- Holds a 2.0 mL lab sample, visibly, below its cap's plug. Marks every 0.5 mL, within 5%; a place to write.
- Datum: rim plane and axis.
- Fits round-bottomed 11.0 mm rotor pockets for tubes 39–40.6 mm long, and 11.0–11.6 mm rack holes; neighbours 13.5 mm apart.
- Cap's plug: 9.0 mm across at 2.4 down, flaring to a springy 9.34 mm lip at 3.4–3.6 down. Seal it and resist its rising.
- Cap's edge wall, at radius 5.65–6.4 on both sides, lands on the rim with 40 N.
- Opposite the hinge, the cap's tooth needs a catch: tip at radius 6.2, 1.06 down, back sloped 40°. Its hook ends 1.7 down and must clear the rack.
- Continues into the cap through a folding web, 4.4 x 0.3 mm, bent about radius 9.56, 0.25 down; outer bend radius 0.75.
- 30,000 x g in the pocket; 0.5 bar; -80 to 121 °C, autoclaved open and not opened while frozen; ethanol, bleach.
- 50 million yearly.

The folding web and the autoclave settle the material: clear medical PP, injection moulded in one shot with the cap.

The body is 10.8 mm under the rim, drafted 0.5°, and 40.2 mm long. A 0.8 mm wall and a blunt round bottom leave 2.07 mL below the plug. The pocket must carry the spin, since this wall can't.

In the neck, a parallel 9.2 mm band squeezes the lip by 0.14 mm. A 9.0 mm bead above it holds the plug down, yet strips off the core at 2.2%. The mouth opens to 10.2 mm to guide the plug in.

The 12.9 mm flange gives the tooth 0.25 mm of hold. At its edge there, 0.75 mm thick, a 40° underside lets the tooth slide off. Seven lugs end 1.8 mm below the rim and keep the hook 0.1 mm off the rack. In an 11.6 mm hole the tube can slide 0.4 mm toward its hinge, and if the lugs on either side of the hook's ended at radius 5.9 like the rest, they would then miss the edge by 0.1 mm. These two therefore end at radius 6.3, which keeps 0.1 mm of them on the edge whichever way the tube slides. Two gussets stiffen the strap. Marks and writing patch stand 0.03 mm high at most.

CAD program (FreeCAD, mm):

```python
"""Tube. The origin is at the tip."""

import math
import FreeCAD as App
import Part
from FreeCAD import Vector

length = 40.2
body_d = 10.8
wall = 0.8
floor = 0.9
wall_draft = 0.5
bottom_h = 7.1
tip_r = 3.0
flange_d = 12.9
flange_t = 1.1
flange_chamfer = 0.3
neck_h = 1.8
lug_r = 6.0
side_lug_r = 6.38  # the two beside the hook's, to stay on the edge of an 11.6 hole; their corners just keep within the flange
lug_w = 1.7
lug_taper = 5
lug_pitch = 45
root_r = 0.25  # inside corners
mark_levels = (11.5, 19.5, 27.3, 35.0)
mark_arc = 56
mark_h = 0.6
mark_lines = 5  # fine lines engraved in the cavity make each mark a frosted band
mark_relief = 0.03  # no higher than a texture, which leaves the one-piece cavity unscuffed
mark_flank = 30
patch_w = 8.0
patch_z = 21.0
patch_h = 15.0
patch_relief = 0.02  # a frosted texture, drawn as a raised field
mouth_d = 10.2
bead_d = 9.0  # 0.1 proud of the band: a thumb can't press a closed ring past more
bead_z = -2.5
bead_ramp = 10
bead_back = 25
band_z = -3.8  # the band grips, so it is parallel; it lifts off the core as the bead strips
rib_draft = 2  # on the gussets
lead_angle = 30  # of the tooth and the flange's chamfer, from the axis
catch_angle = 40
ledge_t = 0.75
open_span = 21.0  # tube's axis to plug's axis as moulded
strap_w = 4.4
strap_drop = 0.2
strap_x = 8.3
rib_t = 0.7
web_t = 0.3
loop_r = 0.75
loop_z = -0.25

origin = Vector(0, 0, 0)
axis = Vector(0, 0, 1)


def tan(degrees):
    return math.tan(math.radians(degrees))


body_r, flange_r, bead_r = body_d / 2, flange_d / 2, bead_d / 2
side_h = length - flange_t - bottom_h
foot_r = body_r - side_h * tan(wall_draft)
bore_r = body_r - wall
web_r = loop_r - web_t / 2
half_web = math.pi / 2 * web_r
loop_x = open_span / 2 - half_web


def wall_r(z):
    """The outside radius of the drafted wall at height z."""
    return foot_r + (z - bottom_h) * tan(wall_draft)


def arc(centre, start, end):
    """The short arc about centre from start to end."""
    middle = centre + (start + end - centre * 2).normalize() * (start - centre).Length
    return Part.Arc(start, middle, end).toShape()


def polyline(*points):
    """The edges through (x, z) points in the XZ plane."""
    return Part.makePolygon([Vector(x, 0, z) for x, z in points]).Edges


def bullet(r, z, tip):
    """The round bottom, from the axis at z: a tip radius, then an arc that runs into the wall at r."""
    rise = bottom_h - z - tip
    flank = (r**2 + rise**2 - tip**2) / (2 * (r - tip))
    centre = Vector(0, 0, z + tip)
    flank_centre = Vector(r - flank, 0, bottom_h)
    blend = centre + (centre - flank_centre).normalize() * tip
    return [arc(centre, Vector(0, 0, z), blend), arc(flank_centre, blend, Vector(r, 0, bottom_h))]


def sample_room():
    """The inside of the tube: bottom, bore, seal band, bead and lead-in."""
    crest_z = length + bead_z
    edges = bullet(foot_r - wall, floor, tip_r - wall) + polyline(
        (foot_r - wall, bottom_h), (bore_r, length + band_z), (bore_r, crest_z - (bore_r - bead_r) / tan(bead_back)),
        (bead_r, crest_z), (bead_r - (neck_h + bead_z) * tan(bead_ramp), length - neck_h), (mouth_d / 2, length),
        (0, length), (0, floor))
    return Part.Face(Part.Wire(edges)).revolve(origin, axis, 360)


def rim_point(x, z):
    """A point in the XZ plane, with z from the rim."""
    return Vector(x, 0, length + z)


def rim_polygon(*points):
    corners = [rim_point(x, z) for x, z in points]
    return Part.Face(Part.makePolygon(corners + corners[:1]))


def rim_prism(face, half_width):
    """A face in the XZ plane, extruded to both sides."""
    return face.translated(Vector(0, -half_width, 0)).extrude(Vector(0, 2 * half_width, 0))


def tapered_block(x0, x1, y0, y1, top, height, taper):
    """A block that hangs from the height top and narrows downwards on all four sides."""
    wires = []
    for drop in (0, height):
        inset = drop * tan(taper)
        z = top - drop
        corners = [Vector(x0 + inset, y0 + inset, z), Vector(x1 - inset, y0 + inset, z),
                   Vector(x1 - inset, y1 - inset, z), Vector(x0 + inset, y1 - inset, z)]
        wires.append(Part.makePolygon(corners + corners[:1]))
    return Part.makeLoft(wires, True, True)


def web(side, folded):
    """The tube's (side -1) or the cap's (1) half of the hinge web, in section: a quarter turn, or flat as moulded."""
    if folded:
        centre = rim_point(loop_x, loop_z)
        inner_r = loop_r - web_t
        outer_start, outer_end = rim_point(loop_x, loop_z + side * loop_r), rim_point(loop_x + loop_r, loop_z)
        inner_start, inner_end = rim_point(loop_x + inner_r, loop_z), rim_point(loop_x, loop_z + side * inner_r)
        return Part.Face(Part.Wire([
            arc(centre, outer_start, outer_end),
            Part.LineSegment(outer_end, inner_start).toShape(),
            arc(centre, inner_start, inner_end),
            Part.LineSegment(inner_end, outer_start).toShape(),
        ]))
    low = loop_z + side * web_r - web_t / 2
    return rim_polygon((loop_x, low), (loop_x + half_web, low), (loop_x + half_web, low + web_t), (loop_x, low + web_t))


folded = True

under = length - flange_t

# Body and flange
setback = root_r / tan((90 + wall_draft) / 2)
root_z = under - setback * math.cos(math.radians(wall_draft))
root = arc(Vector(body_r + setback, 0, under - root_r), Vector(wall_r(root_z), 0, root_z), Vector(body_r + setback, 0, under))
section = bullet(foot_r, 0, tip_r) + polyline((foot_r, bottom_h), (wall_r(root_z), root_z)) + [root] + polyline(
    (body_r + setback, under), (flange_r, under), (flange_r, length - flange_chamfer / tan(lead_angle)),
    (flange_r - flange_chamfer, length), (0, length), (0, 0))
body = Part.Face(Part.Wire(section)).revolve(origin, axis, 360)
body = body.rotated(origin, axis, 18)  # the seam runs into a gusset, where it splits no face

# Catch ledge, sloped so that a thumb can lift the hook off it
ledge_run = (flange_t - ledge_t) / tan(catch_angle)
ledge = rim_polygon((-flange_r, -ledge_t), (-flange_r, -flange_t), (ledge_run - flange_r, -flange_t))
body = body.cut(rim_prism(ledge, flange_r))

# Lugs that bear on the rotor; the strap takes the place of the eighth
lugs = []
for angle in range(lug_pitch, 360, lug_pitch):
    r = side_lug_r if abs(angle - 180) == lug_pitch else lug_r
    lug = tapered_block(bore_r, r, -lug_w / 2, lug_w / 2, length - ledge_t, neck_h - ledge_t, lug_taper)
    lugs.append(lug.rotated(origin, axis, angle))

# Hinge strap on two gussets
strap = rim_polygon((bore_r, -flange_t), (strap_x, -flange_t), (loop_x, loop_z - loop_r), (loop_x, loop_z - loop_r + web_t),
                    (strap_x, -strap_drop), (bore_r, -strap_drop))
hinge = [rim_prism(strap, strap_w / 2), rim_prism(web(-1, folded), strap_w / 2)]
gusset_side = rim_prism(rim_polygon((0, -neck_h), (body_r, -neck_h), (strap_x, -flange_t), (0, -flange_t)), strap_w)
gussets = []
for y in (-strap_w / 2, strap_w / 2 - rib_t):
    rib = tapered_block(0, strap_x, y, y + rib_t, under, neck_h - flange_t, rib_draft)
    gussets.append(rib.common(gusset_side))

# Graduations, writing patch and bore
half_line = 2 * mark_relief / tan(mark_flank)
line_pitch = mark_h / mark_lines
valley = mark_relief - line_pitch / 2 * tan(mark_flank)  # where the flanks of two lines meet
marks = []
for level in mark_levels:
    r = wall_r(level)
    first = level - (mark_lines - 1) / 2 * line_pitch
    last = level + (mark_lines - 1) / 2 * line_pitch
    points = [(r - mark_relief, first - half_line)]
    for i in range(mark_lines):
        if i > 0:
            points.append((r + valley, first + (i - 0.5) * line_pitch))
        points.append((r + mark_relief, first + i * line_pitch))
    points += [(r - mark_relief, last + half_line), points[0]]
    mark = Part.Face(Part.Wire(polyline(*points))).revolve(origin, axis, mark_arc)
    marks.append(mark.rotated(origin, axis, -90 - mark_arc / 2))

patch = Part.makeCone(wall_r(patch_z) + patch_relief, wall_r(patch_z + patch_h) + patch_relief, patch_h, Vector(0, 0, patch_z))
patch = patch.common(Part.makeBox(patch_w, body_d, length, Vector(-patch_w / 2, 0, patch_z + patch_h / 2 - length / 2)))

tube = body.multiFuse(lugs + hinge + gussets + marks + [patch])
tube = tube.cut(sample_room())

result = tube.removeSplitter()
Part.show(result)
```
